Needed: the long side wall of an enclosed linear axis, one on each side, 3,000 a year. Sizes in mm, from the rail's centreline and foot.

It fills a 535 long gap between two end pieces. The end blocks offer flat sides at 23 out, narrowing to 20 above height 28, a ledge at height 40, and M3 threads 7 from each end of the gap at height 19.5. The body's outside is 25 out, from 1.6 to 42.2 high.

Inside, keep clear of the rail (12 out), the guide block (20 out, from 3.4 up), and the moving slider: 22 out up to height 17, 18 out up to 39, and 11.5 out above that. On top, a 30 wide steel dust strip is held by a 2.5 x 1 magnet strip. Outside, sensors must slide and clamp anywhere along the length with M3 square nuts, 5.5 x 1.8, centred at height 32.6. Loads are light; the air is dry but dusty.

Everything along the length is constant, so one 6063 extrusion does it all, with only sawing, two drilled holes and anodising to follow.

The section is a C. Its upper lip reaches in to 12.6, leaving 1.1 mm beside the slider's neck, and has a 1 mm deep step for the magnet. The lower skirt ends 0.3 mm from the rail and passes 0.7 mm under the guide block. Walls run from 1.1 to 2.2 mm.

The T-slot has a 4 mm mouth and is 5.9 mm wide inside, so a 5.5 mm square nut slides but cannot turn. Its back is 20.2 out, 2.2 mm from the slider.

The length is 534.4 mm, leaving 0.6 mm for the saw's tolerance. The lip rests on the blocks' ledges and sets the height, so the screw holes are 4 mm for M3. They are placed evenly about the middle: turned end for end, the same piece serves the other side.

The part in CadQuery (millimetres):

```python
"""Side cover."""

import cadquery as cq

STROKE = 400
WIDTH, BOTTOM, TOP, BOTTOM_R, TOP_R = 50, 1.6, 42.2, 3.3, 1.6
SIDE_L = STROKE + 135
RAIL_W = 24
SIDE_IN, BAND_X, SIDE_SCREW_Y, SIDE_SCREW_Z = 23, 24.5, 7, 19.5
SLOT_Z, SLOT_MOUTH = 32.6, 4
SLOT_W, SLOT_LIP, SLOT_FLOOR, SLOT_BACK = 5.9, 23.9, 21.5, 20.2
OPENING, MAGNET_W, MAGNET_T, SKIRT_Z, LIP_Z = 12.6, 2.5, 1, 2.7, 40
COVER_L, SIDE_HOLE = SIDE_L - 0.6, 4  # play for the saw cut; the lip rests on the spigots, which set its height
SIDE_SECTION = [
    (RAIL_W / 2 + 0.3, BOTTOM), (WIDTH / 2, BOTTOM, BOTTOM_R), (WIDTH / 2, 12.2), (BAND_X, 14.2), (BAND_X, 24.2), (WIDTH / 2, 26.2),
    (WIDTH / 2, SLOT_Z - SLOT_MOUTH / 2), (SLOT_LIP, SLOT_Z - SLOT_MOUTH / 2), (SLOT_LIP, SLOT_Z - SLOT_W / 2), (SLOT_FLOOR, SLOT_Z - SLOT_W / 2),
    (SLOT_FLOOR, SLOT_Z + SLOT_W / 2), (SLOT_LIP, SLOT_Z + SLOT_W / 2), (SLOT_LIP, SLOT_Z + SLOT_MOUTH / 2), (WIDTH / 2, SLOT_Z + SLOT_MOUTH / 2),
    (WIDTH / 2, TOP, TOP_R), (OPENING + MAGNET_W + 0.1, TOP), (OPENING + MAGNET_W + 0.1, TOP - MAGNET_T), (OPENING, TOP - MAGNET_T),
    (OPENING, LIP_Z, 0.4), (SIDE_IN, LIP_Z, 1), (SIDE_IN, 36.8, 0.5), (SLOT_BACK, 36.8, 0.5), (SLOT_BACK, 28.4, 0.5), (SIDE_IN, 28.4, 0.5),
    (SIDE_IN, SKIRT_Z, 1.5), (RAIL_W / 2 + 0.3, SKIRT_Z, 0.4)]


part = cq.Workplane("XZ").polyline([c[:2] for c in SIDE_SECTION]).close().extrude(COVER_L / 2, both=True)
for x, z, r in [c for c in SIDE_SECTION if len(c) == 3]:
    part = part.edges(cq.selectors.NearestToPointSelector((x, 0, z))).fillet(r)

screw_holes = (
    cq.Workplane("YZ", origin=(BAND_X, 0, SIDE_SCREW_Z))
    .pushPoints([(end * (SIDE_L / 2 - SIDE_SCREW_Y), 0) for end in (1, -1)])
    .circle(SIDE_HOLE / 2)
    .extrude(-3)
)

result = part.cut(screw_holes)
```
